A pocket compass needs a hinged cover, 120,000 a year, that carries a sighting wire and half of a map ruler. With the dial's axis at x = y = 0 and the case's underside at z = 0, it turns 180 degrees on a 1.9 mm pin at x = -33.5, z = 14, between 6 mm spring washers that press with 55 N each when 0.75 mm high, on seats 25.9 mm apart; shut, it rests at z = 19.5 on a block 21.1 mm wide ending at x = 38.1. Inside, it clears a ring of 23.7 mm radius and a lens reaching z = 24, keeps down a 25 mm wide sight plate with its top at z = 22.5, and holds the wire at y = 0, z = 26.2 on 1.5 mm posts at x = -20.2 and 32.2, with a view past it; opened flat, it continues a ruler with its edge at y = -31, z = 1.2 and 2 mm ticks from x = -33.5.

The lid needs thin walls, fine ticks and a stiff hinge in one non-magnetic piece, so at this volume it is a zinc die casting. The cap's side wall is 1.5 mm thick and its inner radius of 24.6 mm clears the ring.

Two knuckles hang from a hollow, sloping hood. They measure 24.4 mm across at the pin, which leaves 0.75 mm for each washer. Their faces have only 0.5 degrees of draft, so the washers bear evenly, and chamfers lead them in. The 2 mm bore is drilled after casting.

The hood's hollow opens only downward, and the cap's outer wall closes it in front. Elsewhere that wall leans 1.5 degrees inward, which here would trap the core by up to 0.14 mm. Inside the hood it therefore leans 2.5 degrees the other way, from 26.1 mm radius at the rim to 26.3 mm under the hood's roof, and the core draws straight down.

The view is a 27 x 6 mm slot that widens outward. Two ribs beside it, at y = ±7.4, end 0.1 mm above the sight plate and keep it and its lens away from the wire. The rivet holes open to 2 mm outside, so that a spread end locks in them.

The ruler is the base's half mirrored about z = 14, so turning the lid over brings both edges into line. Its ticks are cast in.

The part in FreeCAD (millimetres):

```python
"""Lid."""

import FreeCAD as App
import Part
from FreeCAD import Vector
from math import asin, cos, degrees, radians, sin, tan

DRAFT, CORE_DRAFT, SEAT_DRAFT, EDGE_R, ROOT_R, PLAY, FIT = 1.5, 2.5, 0.5, 0.5, 0.4, 0.2, 0.05
HINGE_X = -33.5
HINGE_Z = 14
PIN_Z = 10.5
PIN_HOLE = 2
RULER_END, RULER_Y, RULER_Z, RULER_FOOT, RULER_LAND = 28.2, -31, 1.2, 2.1, 0.6
DECK_LOW, DECK_TOP, DECK_Y, BEVEL_Y = 6.8, 8.5, -25.2, -26.4
TICK_PITCH, TICKS, TICK_W, TICK_DEPTH = 2, 30, 0.35, 0.3
TICK_RISE = {1: 2.4, 5: 4.2, 10: 6.5}  # every 100, 500 and 1,000 m
PAD_SECTION = [(-25.2, 8.4), (-25.5, 9.2), (-29.8, 6), (-29.9, 2.8), (-29, 2.8)]
LID_PADS = [(-20.4, -9), (17, RULER_END)]
NOTCH_X = -28.7
LID_NOTCH_Y = -17.3
LUG_Y = 14.5
RIM_Z, LID_TOP, CAP_R, CAP_EDGE_R, WALL = 19.5, 27.75, 26.1, 1.6, 1.5
CROWN_R, CROWN_H, CEILING, INNER_R = 23.5, 0.25, 26.4, 0.8
NOSE_END, NOSE_W, NOSE_R, SIGHT_NOTCH = 38, 21.4, 1.2, 0.7
HOOD_L, HOOD_BACK, HOOD_W, HOOD_Z, HOOD_SLOPE = 8, -22.2, 24.5, 22.2, 17.5
KNUCKLE_Y, KNUCKLE_W, KNUCKLE_R, KNUCKLE_LEAD = 10.8, 3.4, 3.5, 0.3
RIB_X, RIB_L, RIB_Y, RIB_W = -13, 37, 7.4, 1.2  # ribs that keep the folded arm down, and its lens off the wire
SIGHT_X, SIGHT_L, SIGHT_W = 9.8, 27, 6
WIRE_X = 6
WIRE_SPAN = 52.4
RIVET_D = 1.5
RIVET_END = 2
RIVET_CONE = 0.25
BEZEL_Z = 13.2
BEZEL_H = 8.1
ARM_T = 1.2
SLOPE = tan(radians(DRAFT))
CORE_SLOPE = tan(radians(CORE_DRAFT))
RIVETS = [(WIRE_X + side * WIRE_SPAN / 2, 0) for side in (-1, 1)]
ARM_H = BEZEL_Z + BEZEL_H - PIN_Z


def polygon(points):
    """The flat face inside a closed line through the points."""
    return Part.Face(Part.makePolygon(points + points[:1]))


def turned(*outline):
    """The solid that an outline of (radius, height) sweeps round z."""
    return polygon([Vector(r, 0, z) for r, z in outline]).revolve(Vector(0, 0, 0), Vector(0, 0, 1), 360)


def bar(start, end, section, corners=()):
    """A bar along x with a section of (y, z), rounded at the corners with those indices."""
    solid = polygon([Vector(start, y, z) for y, z in section]).extrude(Vector(end - start, 0, 0))
    if not corners:
        return solid
    middles = [Vector((start + end) / 2, *section[n]) for n in corners]
    return solid.makeFillet(EDGE_R, [edge for edge in solid.Edges
                                     if any(edge.CenterOfMass.isEqual(middle, FIT) for middle in middles)])


def block(left, length, width, height, draft, y=0):
    """A block that stands on the rim plane, or hangs from it, and narrows away from it."""
    sections = []
    for rise in (0, height):
        inset = abs(rise) * tan(radians(draft))
        x1, x2 = left + inset, left + length - inset
        y1, y2 = y - width / 2 + inset, y + width / 2 - inset
        z = RIM_Z + rise
        sections.append(Part.makePolygon([Vector(x1, y1, z), Vector(x2, y1, z), Vector(x2, y2, z),
                                          Vector(x1, y2, z), Vector(x1, y1, z)]))
    return Part.makeLoft(sections, True, True)


def drafted(outline, z, height, draft):
    """An upright solid that narrows towards its top.

    The outline runs anticlockwise through arcs of (x, y, radius, first angle, last angle), with lines between them.
    The angles are those of the outward normal, and a hollow arc has a negative radius.
    """
    sections = []
    for rise in (0, height):
        inset = rise * tan(radians(draft))
        arcs = [[Vector(x + (radius - inset) * cos(radians(angle)), y + (radius - inset) * sin(radians(angle)), z + rise)
                 for angle in (first, (first + last) / 2, last)]
                for x, y, radius, first, last in outline]
        edges = []
        for arc, following in zip(arcs, arcs[1:] + arcs[:1]):
            edges.append(Part.Arc(*arc).toShape())
            if not arc[2].isEqual(following[0], 1e-6):
                edges.append(Part.LineSegment(arc[2], following[0]).toShape())
        sections.append(Part.Wire(edges))
    return Part.makeLoft(sections, True, True)


def rounded(left, length, width, radius):
    """A rectangle with round corners that starts at x = left and is centred on y."""
    x1, x2, y = left + radius, left + length - radius, width / 2 - radius
    return [(x2, -y, radius, -90, 0), (x2, y, radius, 0, 90), (x1, y, radius, 90, 180), (x1, -y, radius, 180, 270)]


def flared_slot(origin, length, width, height, draft):
    """An upright slot that widens towards its top."""
    x, y, z = origin
    reach = (length - width) / 2
    return drafted([(x + reach, y, width / 2, -90, 90), (x - reach, y, width / 2, 90, 270)], z, height, -draft)


def round_top(solid):
    """The solid with a fillet round its highest face."""
    top = max(solid.Faces, key=lambda face: face.CenterOfMass.z)
    return solid.makeFillet(EDGE_R, top.Edges)


def foot_of_wall(casting, z, radius):
    """The arcs in which a round wall meets a deck at that height."""
    return [edge for edge in casting.Edges
            if abs(edge.CenterOfMass.z - z) < FIT and isinstance(edge.Curve, Part.Circle)
            and abs(edge.Curve.Radius - radius) < PLAY]


def ruler(pads, notch_y):
    """Half of the ruler, face up: deck, bevel, ticks and number pads."""
    edge_z = RULER_Z + RULER_LAND
    run = (BEVEL_Y - RULER_Y) / (DECK_TOP - edge_z)
    half = bar(HINGE_X, RULER_END,
               [(RULER_Y, edge_z), (RULER_Y, RULER_Z), (RULER_Y + RULER_FOOT, RULER_Z), (DECK_Y, DECK_LOW),
                (notch_y, DECK_LOW), (notch_y, DECK_TOP), (BEVEL_Y, DECK_TOP)], (2, 3, 6))
    ticks = []
    for n in range(1, TICKS + 1):
        rise = max(rise for every, rise in TICK_RISE.items() if n % every == 0)
        x = HINGE_X + n * TICK_PITCH
        ticks.append(bar(x - TICK_W / 2, x + TICK_W / 2,
                         [(RULER_Y, edge_z - TICK_DEPTH), (RULER_Y + run * rise, edge_z + rise - TICK_DEPTH),
                          (RULER_Y + run * rise, DECK_TOP), (RULER_Y, DECK_TOP)]))
    half = half.cut(ticks)
    return half.multiFuse([bar(start, end, PAD_SECTION, (1, 2)) for start, end in pads]).removeSplitter()


def lid_casting():
    height, hood_x = LID_TOP - RIM_Z, HINGE_X - HOOD_L / 2
    tilt = App.Rotation(Vector(0, 1, 0), -HOOD_SLOPE)
    above_roof = Part.makeBox(4 * CAP_R, 4 * CAP_R, 2 * CAP_R, Vector(-2 * CAP_R, -2 * CAP_R, 0))
    above_roof.Placement = App.Placement(Vector(hood_x, 0, HOOD_Z), tilt)

    # Sloping hood over the hinge, hollow, with two knuckles
    hood = round_top(drafted(rounded(hood_x, HOOD_BACK - hood_x, HOOD_W, INNER_R), RIM_Z, height, DRAFT)
                     .cut(above_roof))
    # inside the hood, the cap's wall leans outward, so that the core draws straight down
    cap_wall = Part.makeCone(CAP_R, CAP_R + CORE_SLOPE * height, height, Vector(0, 0, RIM_Z))
    hood_hollow = (block(hood_x + WALL, -hood_x, 2 * KNUCKLE_Y - KNUCKLE_W, 2 * height, CORE_DRAFT)
                   .cut(above_roof.translated(tilt.multVec(Vector(0, 0, -WALL))))
                   .cut(cap_wall))
    knuckle = block(HINGE_X - (HOOD_L - PLAY) / 2, HOOD_L - PLAY, KNUCKLE_W, HINGE_Z - KNUCKLE_R - RIM_Z, DRAFT,
                    KNUCKLE_Y)
    knuckle = knuckle.makeFillet(KNUCKLE_R, [edge for edge in knuckle.Edges
                                             if edge.BoundBox.ZMax < HINGE_Z - KNUCKLE_R + FIT
                                             and edge.BoundBox.XLength < FIT])
    # nearly square faces for the washers, with a lead-in
    washer_gap = block(HINGE_X - HOOD_L, 2 * HOOD_L, HOOD_W, -HINGE_Z, SEAT_DRAFT)
    knuckle = knuckle.common(washer_gap)
    washer_face = max(knuckle.Faces, key=lambda face: face.CenterOfMass.y)
    knuckle = knuckle.makeChamfer(KNUCKLE_LEAD, [edge for edge in washer_face.Edges
                                                 if edge.CenterOfMass.z < RIM_Z - FIT])
    knuckles = [knuckle, knuckle.mirror(Vector(0, 0, 0), Vector(0, 1, 0))]
    lid = hood.cut(hood_hollow)

    # Nose, cap, ruler and web
    nose = round_top(drafted(rounded(0, NOSE_END, NOSE_W, NOSE_R), RIM_Z, height, DRAFT))
    cap = turned((0, RIM_Z), (CAP_R, RIM_Z), (CAP_R - SLOPE * height, LID_TOP), (CROWN_R + CROWN_H, LID_TOP),
                 (CROWN_R, LID_TOP + CROWN_H), (0, LID_TOP + CROWN_H))
    cap_edge = max((edge for edge in cap.Edges if edge.CenterOfMass.z > LID_TOP - FIT), key=lambda edge: edge.Length)
    cap = cap.makeFillet(CAP_EDGE_R, [cap_edge])
    web = polygon([Vector(x, y, RIM_Z) for x, y in (
        (NOTCH_X, LID_NOTCH_Y), (RULER_END, LID_NOTCH_Y), (RULER_END, 1 - NOSE_W / 2),
        (0, 1 - NOSE_W / 2), (NOTCH_X, 1 - HOOD_W / 2))]).extrude(Vector(0, 0, DECK_TOP - DECK_LOW))
    deck = (ruler(LID_PADS, LID_NOTCH_Y).mirror(Vector(0, 0, HINGE_Z), Vector(0, 0, 1))
            .fuse(web).removeSplitter())
    lid = lid.multiFuse(knuckles + [nose, cap, deck]).removeSplitter()
    lid = lid.makeFillet(ROOT_R, foot_of_wall(lid, 2 * HINGE_Z - DECK_LOW, CAP_R))

    # Hollow of cap and nose
    reach, root_y = CAP_R - WALL + 2 * NOSE_R, NOSE_W / 2 - WALL + 2 * NOSE_R
    angle = degrees(asin(root_y / reach))
    root_x = reach * cos(radians(angle))
    outline = rounded(0, NOSE_END - WALL, NOSE_W - 2 * WALL, NOSE_R)[:2] + [
        (root_x, root_y, -2 * NOSE_R, 90, angle),
        (0, 0, CAP_R - WALL, angle, 360 - angle),
        (root_x, -root_y, -2 * NOSE_R, 360 - angle, 270)]
    hollow = round_top(drafted(outline, RIM_Z, CEILING - RIM_Z, CORE_DRAFT))
    lid = lid.cut(hollow)

    # ribs over the lens arm
    for y in (RIB_Y, -RIB_Y):
        lid = lid.fuse(flared_slot((RIB_X + RIB_L / 2, y, PIN_Z + ARM_H + ARM_T + 2 * FIT), RIB_L, RIB_W,
                                   CEILING - PIN_Z - ARM_H - ARM_T, CORE_DRAFT))
    roots = []
    for edge in lid.Edges:
        middle = edge.CenterOfMass
        if (abs(middle.z - CEILING) < FIT and abs(abs(middle.y) - RIB_Y) < RIB_W
                and RIB_X - RIB_W < middle.x < RIB_X + RIB_L + RIB_W):
            roots.append(edge)
    lid = lid.makeFillet(ROOT_R, roots)

    # Sighting slot and notch, rivet seats
    lid = lid.cut(flared_slot((SIGHT_X, 0, CEILING), SIGHT_L, SIGHT_W, 2 * WALL, 2 * CORE_DRAFT))
    lid = lid.cut(Part.makeCone(SIGHT_NOTCH / 2, SIGHT_NOTCH, height, Vector(NOSE_END, 0, RIM_Z)))
    seat = turned((0, CEILING), (RIVET_D / 2, CEILING), (RIVET_D / 2, LID_TOP - RIVET_CONE), (RIVET_END / 2, LID_TOP),
                  (RIVET_END / 2 + CROWN_H / 2, LID_TOP + CROWN_H), (0, LID_TOP + CROWN_H))
    for x, y in RIVETS:
        lid = lid.cut(seat.translated(Vector(x, y, 0)))
    return lid


pin_hole = Part.makeCylinder(PIN_HOLE / 2, 2 * LUG_Y, Vector(HINGE_X, -LUG_Y, HINGE_Z), Vector(0, 1, 0))

result = lid_casting().cut(pin_hole)
Part.show(result)
```
